- 20 a year are needed, for the track tensioner of a small camera vehicle. The part turns a screw's pull across the vehicle into forward travel of the idler's carrier.
- Measured from the idler's axis in its nominal position, x forward, and from the track's middle, y outboard, mm:
  - channel with its rear wall at x = -22.5, free from y = -9.95 to 7.1, 21.8 high;
  - carrier face on x = -11.8 - y/3, to be moved 1 back and 2 forward from there;
  - M3 screw along y at x = -17.5 and half the channel's height, held at its head on the outboard side, so that it turns but does not travel;
  - M3 lock nut, 5.5 over the flats, 4 high, which must not turn.
- The track pushes the carrier back with up to 12 N.
- Dust gets in; no oil.

The 1 in 3 slope turns 3 mm of idler travel into 9 mm of wedge travel. The channel is 17.05 mm long, so the wedge may measure at most 8.05 mm along the screw; I make it 7.5 mm. One turn of the screw moves the idler by 0.5 / 3 = 0.17 mm.

It is printed in PETG, upright. Both sliding faces are then walls without steps, and the nut's slot opens at the top. The nut drops into this slot, whose sides are 5.65 mm apart and hold its flats. It pulls on a 1.6 mm wall, which is ample, since 12 N on this slope asks for only about 4 N plus friction.

The screw's hole is 3.4 mm, so the channel guides the wedge and the screw does not. The sharp inboard corner is cut off square, and the top and bottom edges are chamfered by 0.4 mm.

CAD program (OpenSCAD, mm):

```openscad
// Take-up wedge.

$fn = 96;

WALL = 2.4;
SLIP = 0.15;  // a side, where one print is pushed into another
LEAD_IN = 0.4;
M3_WAY = 3.4;
NUT_FLATS = 5.5;
NUT_H = 4;
SLOT_R = 17.5;
POD_H = 26.6;
CARRIER_H = POD_H - 2 * WALL - 2 * SLIP;
CARRIER_BACK = -11.8;
WEDGE_BACK = -22.5;
WEDGE_Y = -3.2;
WEDGE_W = 7.5;
WEDGE_SLOPE = 1 / 3;  // a turn of its screw moves the idler 0.17
JACK_X = -SLOT_R;
eps = 0.01;

// A hole down z from the origin, with a lead-in at its mouth.
module bore(d, depth) {
    translate([0, 0, -eps]) {
        cylinder(d = d, h = depth + 2 * eps);
        cylinder(r1 = d / 2 + LEAD_IN + eps, r2 = d / 2, h = LEAD_IN + eps);
    }
}

// Room for a lock nut that bears on the plane z = 0, and slides in along y between two walls that hold its flats.
module nut_pocket(reach) {
    width = NUT_FLATS + SLIP;
    linear_extrude(NUT_H + 2 * SLIP) {
        rotate(90) circle(d = width / cos(30), $fn = 6);
        translate([-width / 2, 0]) square([width, reach]);
    }
}

// A convex outline extruded to both sides of z = 0, with its end edges chamfered.
module prism(points, height) {
    hull() {
        linear_extrude(height - 2 * LEAD_IN, center = true)
            polygon(points);
        linear_extrude(height, center = true)
            offset(delta = -LEAD_IN) polygon(points);
    }
}

// The x of the face where carrier and wedge meet, y outboard of the track's middle.
function slant(y) = CARRIER_BACK - WEDGE_SLOPE * y;

// its screw draws it outboard between the channel's rear wall and the carrier, which it pushes forward; origin on the idler's axis, in the track's middle
inner = WEDGE_Y - WEDGE_W / 2;
outer = WEDGE_Y + WEDGE_W / 2;
heel = inner + 1;  // its sharp corner is cut off square

difference() {
    prism([
        [WEDGE_BACK, inner],
        [slant(heel), inner],
        [slant(heel), heel],
        [slant(outer), outer],
        [WEDGE_BACK, outer]
    ], CARRIER_H);
    translate([JACK_X, outer, 0]) rotate([90, 0, 0])
        bore(M3_WAY, WEDGE_W);
    translate([JACK_X, WEDGE_Y + NUT_H / 2 + SLIP, 0]) rotate([90, 0, 0])
        nut_pocket(CARRIER_H);
}
```
